This part drives a rubber track belt on a forestry crawler, in mud and grit. It mounts on a gearbox hub with a 160 mm pilot and eight M10 threads on a 184 mm circle. The belt has a pitch of 72 mm, and its steel cords lie 10 mm outside its inner face. Every pitch has a pocket 40 mm long and 26 wide, open right through the 30 mm belt, and the guide teeth leave a 28 mm lane along the middle. Fourteen pitches make one turn. The hub gives 2,500 N m at peak, and the makers need 200 a year.

Fourteen pitches of 72 mm make a circle of 160 mm radius at the cords. The belt's inner face therefore rides on a disc of 150 mm radius.

Grit grinds the flanks, so the part is laser cut from 12.7 mm wear steel of 450 HB; no hardening follows. That thickness leaves 6.6 mm a side in the 26 mm pocket, for a belt that wanders.

The teeth stand 24 mm above the disc and taper from about 28 mm at the root to 13 at the tip, with 4 mm tip radii, so they enter and leave a 40 mm pocket freely. Peak pull is 2,500 / 0.16 = 15.6 kN. If one tooth took all of it at its very tip, the root would see 15.6 kN x 24 mm / 1,610 mm³ = 233 MPa, which this steel bears easily.

The 160.4 mm bore centres on the pilot, and eight 11 mm holes take the screws.

The model, in CadQuery:

```python
"""Sprocket."""

import math
import cadquery as cq


def polar(r, angle, centre=(0, 0)):
    return centre[0] + r * math.cos(math.radians(angle)), centre[1] + r * math.sin(math.radians(angle))


def bolt_circle(d, count, start=0, centre=(0, 0)):
    return [polar(d / 2, start + 360 * k / count, centre) for k in range(count)]


T13 = 12.7
CLEAR = {3: 3.4, 5: 5.5, 6: 7, 8: 9, 10: 11, 12: 13.5, 16: 17.5}
SPROCKET_R = 150
SPROCKET_TEETH = 14
SPROCKET_SCREWS = bolt_circle(184, 8)

tooth = (
    cq.Workplane("XY")
    .polyline([(SPROCKET_R - 4, -15), (SPROCKET_R + 24, -6.5), (SPROCKET_R + 24, 6.5), (SPROCKET_R - 4, 15)])
    .close()
    .extrude(T13 / 2, both=True)
    .edges("|Z and >X")
    .fillet(4)
)

part = cq.Workplane("XY").circle(SPROCKET_R).extrude(T13 / 2, both=True)
for k in range(SPROCKET_TEETH):
    part = part.union(tooth.rotate((0, 0, 0), (0, 0, 1), 360 * k / SPROCKET_TEETH))

part = part.faces(">Z").workplane(origin=(0, 0, 0)).hole(160.4)
part = part.faces(">Z").workplane(origin=(0, 0, 0)).pushPoints(SPROCKET_SCREWS).hole(CLEAR[10])

result = part
```
